The rear flap of a wing sail has thin plastic skins and hangs on metal hinge arms. The arms' screws need something solid inside the flap.

Measured back from the flap's nose:

- Each arm is 15 mm high and lies on the starboard skin, held by two M5 screws at 44 and 66 mm, square to the chord.
- A 28 mm spar tube runs up the flap, centred at 100 mm.
- The profile is a symmetric NACA 00 section, 365 mm chord, 38 thick; skins 1.2 mm.
- Air and water must pass up and down inside the nose, where a 6 mm rod also runs, back to 7.3 mm.
- In the strongest gust each arm pulls with about 58 N.
- In the sun the skins grow up to 3 mm along the spar. At the upper hinge the piece must go with them.

Four per vessel make 48 a year. Everything gets wet with salt water.

Both skins should share the arm's pull, so the insert fills the section from one skin to the other. It is phenolic laminate, 15 mm thick to match the arm, and milled to the profile with 0.1 mm for glue on each side. A laser would char laminate of this thickness, and glue holds badly on a charred edge.

It starts 14 mm behind the nose, which leaves the rod and a passage for air and water free. At the back it ends in a hollow of 28.2 mm diameter that fits round the front of the spar. The same shape can be bonded to the spar at the lower hinge and left to slide on it at the upper one.

The two screw holes are tapped M5 from the starboard edge, 18 mm deep, in a jig. At the front screw the insert is 29 mm through, so the drill stops about 7 mm short of the port skin. Two such threads carry 58 N with ease; their depth is there so that the screws can be tightened without stripping the laminate.

The model, in FreeCAD:

```python
"""Flap insert. x runs forward from the mast's axis, so the flap's nose lies at x = -226; y points to port, z up from the insert's underside."""

import math
import FreeCAD as App
import Part
from FreeCAD import Vector

COARSE = {3: 0.5, 4: 0.7, 5: 0.8, 6: 1, 8: 1.25, 10: 1.5, 12: 1.75, 16: 2}
BOND = 0.1
WING_NOSE = 160
WING_CHORD = 380
FLAP_GAP, FLAP_CHORD, FLAP_THICK = 6, 365, 38
FOIL_SKIN, FOIL_STRAIGHT = 1.2, 0.7  # NACA 00 sections, straight behind 70% of the chord
WING_TAIL = WING_NOSE - WING_CHORD
FLAP_NOSE = WING_TAIL - FLAP_GAP
FLAP_SPAR = (28, 1.5)
FLAP_SPAR_X = FLAP_NOSE - 100
FLAP_RIB_START = 14
ARM_T = 15
FLAP_ARM_SCREWS = (-270, -292)
FLAP_INSERT_L = 92


def spread(first, last, count):
    return [first + (last - first) * k / (count - 1) for k in range(count)]


def tapped(at, along, size, depth):
    """A thread, its core hole drilled three pitches deeper."""
    pitch = COARSE[size]
    r = round((size - pitch) * 20) / 40
    core_depth = depth + 3 * pitch
    thread = Part.makeCylinder(size / 2, depth + 1, at - along, along)
    core = Part.makeCylinder(r, core_depth + 1, at - along, along)
    tip = Part.makeCone(r, 0, 0.6 * r, at + along * core_depth, along)
    return [thread, core, tip]


FLAP_FOIL = (FLAP_NOSE, FLAP_CHORD, FLAP_THICK)


def half_thickness(foil, x, tail=FOIL_SKIN + 0.15):
    nose, chord, thick = foil
    u = min(max(nose - x, 0) / chord, FOIL_STRAIGHT)
    y = 5 * thick * (0.2969 * u ** 0.5 - 0.126 * u - 0.3516 * u ** 2 + 0.2843 * u ** 3 - 0.1015 * u ** 4)
    return y + (tail - y) * ((nose - x) / chord - u) / (1 - FOIL_STRAIGHT)


def foil_points(foil, inset=0, end=None, count=21):
    """One flank from the nose back to the tail or to x = end, moved in by inset. Its last stretch is straight."""
    nose, chord, _ = foil
    end = nose - chord if end is None else end
    curved = min(FOIL_STRAIGHT * chord, nose - end - 5)
    points = [(nose - inset, 0)]
    for x in [nose - curved * k * k for k in spread(0, 1, count)[1:]] + [end]:
        y = half_thickness(foil, x)
        slope = (half_thickness(foil, x + 0.01) - y) / 0.01
        points.append((x + inset * slope / math.hypot(1, slope), y - inset / math.hypot(1, slope)))
    return points[:-1] + [(end, half_thickness(foil, end) - inset * math.hypot(1, slope))]


def foil_face(foil, inset=0, end=None):
    points = foil_points(foil, inset, end)
    nose = Part.BSplineCurve()
    nose.interpolate([Vector(x, -y, 0) for x, y in points[-2:0:-1]] + [Vector(x, y, 0) for x, y in points[:-1]])
    (x0, y0), (x1, y1) = points[-2:]
    back = Part.makePolygon([Vector(x0, y0, 0), Vector(x1, y1, 0), Vector(x1, -y1, 0), Vector(x0, -y0, 0)])
    return Part.Face(Part.Wire([nose.toShape()] + back.Edges))


RIB_INSET = FOIL_SKIN + BOND


def ahead_of(x):
    return Part.makeBox(50, 100, ARM_T + 2, Vector(x, -50, -1))


def flap_spar_way():
    return Part.makeCylinder(FLAP_SPAR[0] / 2 + BOND, ARM_T + 2, Vector(FLAP_SPAR_X, 0, -1))


end = FLAP_NOSE - FLAP_INSERT_L
thickness = ARM_T

result = foil_face(FLAP_FOIL, RIB_INSET, end).extrude(Vector(0, 0, thickness))
result = result.cut(ahead_of(FLAP_NOSE - FLAP_RIB_START))
result = result.cut(flap_spar_way())
for x in FLAP_ARM_SCREWS:
    at = Vector(x, RIB_INSET - half_thickness(FLAP_FOIL, x), ARM_T / 2)
    for tool in tapped(at, Vector(0, 1, 0), 5, 18):
        result = result.cut(tool)

Part.show(result)
```
